At the tail end of a flooded outrunner, this plate joins shaft, magnets, steel ring and propeller into one rotor. With the propeller's seat as zero and the nose positive, the shaft is 3.03 mm, its head rests behind the plate, and both must stay within 4.4 mm of the seat in a pocket 7.8 mm wide; a 7 mm thrust washer lies at +3.4 mm; the fixed stator, 22 mm across, begins at +4.1 mm; twelve magnets, 5 mm wide and 1.3 mm thick, stand evenly from +6.95 mm inside a ring of 25.4 mm bore and 28 mm outside. The propeller brings two M2.5 screws at 0 and 180 degrees and two 3.7 mm pegs at 60 and 240 degrees, all on an 8.5 mm radius, with water openings at 120 and 300 degrees; thrust is 17 N forward and 16 N back, torque 0.22 N m, in sea water, for 20,000 rotors a year.

Metal between the magnets must not be magnetic, or it would short their field, so the plate is aluminium 6061, anodised against the sea. Turning the shaft hole and the ring's spigot in one chucking keeps them concentric.

A 7.5 mm hub stands 3 mm out behind the 3.4 mm plate. Together they hold the shaft over 6.4 mm, about two diameters, which keeps the rotor square. The hole is reamed to 3.01 mm for a press fit.

The rim rises as a comb with twelve gaps, 5.1 mm wide and 3 mm deep. It spaces the magnets, sets their height and takes their torque, about 0.22 / (12 × 0.012) = 1.5 N each, so the glue does not carry it alone. The spigot is 25.25 mm, which leaves room for the ring's coating and glue.

Four 4 mm holes are alike: two take the propeller's pegs and two pass water.

The part in FreeCAD (millimetres):

```python
"""Rotor plate. From its back at z = 0. The hub holds the shaft over two diameters; the rim is a comb for the magnets."""

import math
import FreeCAD as App
import Part
from FreeCAD import Vector

BUSH_FLANGE_T = 0.75
FLANGE_T = 4.5
FLANGE_FACE = 16.5
SHOULDER_L = 2.8
TUBE_OVER = 2.15
M25 = 2.5
EDGE = 0.3  # lead-in chamfer of turned pieces
LAMINATIONS = 43
LAMINATION_T = 0.35
STACK_L = LAMINATIONS * LAMINATION_T
STACK_FRONT = FLANGE_FACE - FLANGE_T - SHOULDER_L
STACK_REAR = STACK_FRONT - STACK_L
TUBE_END = STACK_REAR - TUBE_OVER
MAGNETS = 12
MAGNET_T = 1.3
MAGNET_W = 5
BELL_D = 28
BELL_BORE = 25.4
SPIGOT_D = BELL_BORE - 0.15  # room for the ring's coats and a glue line, over the magnets too
COMB_BORE, COMB_H, COMB_GAP = SPIGOT_D - 2 * MAGNET_T, 3, MAGNET_W + 0.1  # the plate's rim seats and spaces the magnets, and takes their torque
END_PLAY = 0.15
WASHER_T = 0.5
PLATE_T, PLATE_RIM, PLATE_HUB_D, PLATE_HUB_L = 3.4, 0.8, 7.5, 3
PLATE_FACE = TUBE_END - BUSH_FLANGE_T - END_PLAY - WASHER_T
PLATE_BACK = PLATE_FACE - PLATE_T
COMB_FLOOR = STACK_REAR - PLATE_BACK
PLATE_HOLES_AT, VENT_D = 8.5, 4
PROP_SCREW_ANGLES, PEG_ANGLES, VENT_ANGLES = (0, 180), (60, 240), (120, 300)
SHAFT_HOLE = 3.01


def polar(radius, angle):
    return radius * math.cos(math.radians(angle)), radius * math.sin(math.radians(angle))


hole, hub, spigot, comb, top = SHAFT_HOLE / 2, PLATE_HUB_D / 2, SPIGOT_D / 2, COMB_BORE / 2, COMB_FLOOR + COMB_H
section = [
    (hole, EDGE - PLATE_HUB_L), (hole + EDGE, -PLATE_HUB_L),
    (hub - EDGE, -PLATE_HUB_L), (hub, EDGE - PLATE_HUB_L),
    (hub, 0),
    (BELL_D / 2 - EDGE, 0), (BELL_D / 2, EDGE),
    (BELL_D / 2, PLATE_RIM), (spigot, PLATE_RIM),
    (spigot, top - EDGE), (spigot - EDGE, top),
    (comb, top), (comb, PLATE_T), (hole, PLATE_T),
]
points = [Vector(r, 0, z) for r, z in section]
profile = Part.Face(Part.makePolygon(points + points[:1]))
plate = profile.revolve(Vector(0, 0, 0), Vector(0, 0, 1), 360)

cuts = []
for angles, d in ((PROP_SCREW_ANGLES, M25), (PEG_ANGLES + VENT_ANGLES, VENT_D)):
    for a in angles:
        cuts.append(Part.makeCylinder(d / 2, PLATE_T + 2, Vector(*polar(PLATE_HOLES_AT, a), -1)))
plate = plate.cut(cuts)

slot = Part.makeBox(3 * MAGNET_T, COMB_GAP, COMB_H, Vector(comb - 1.5 * MAGNET_T, -COMB_GAP / 2, COMB_FLOOR))
for i in range(MAGNETS):
    plate = plate.cut(slot.rotated(Vector(0, 0, 0), Vector(0, 0, 1), i * 360 / MAGNETS))

result = plate.removeSplitter()
Part.show(result)
```
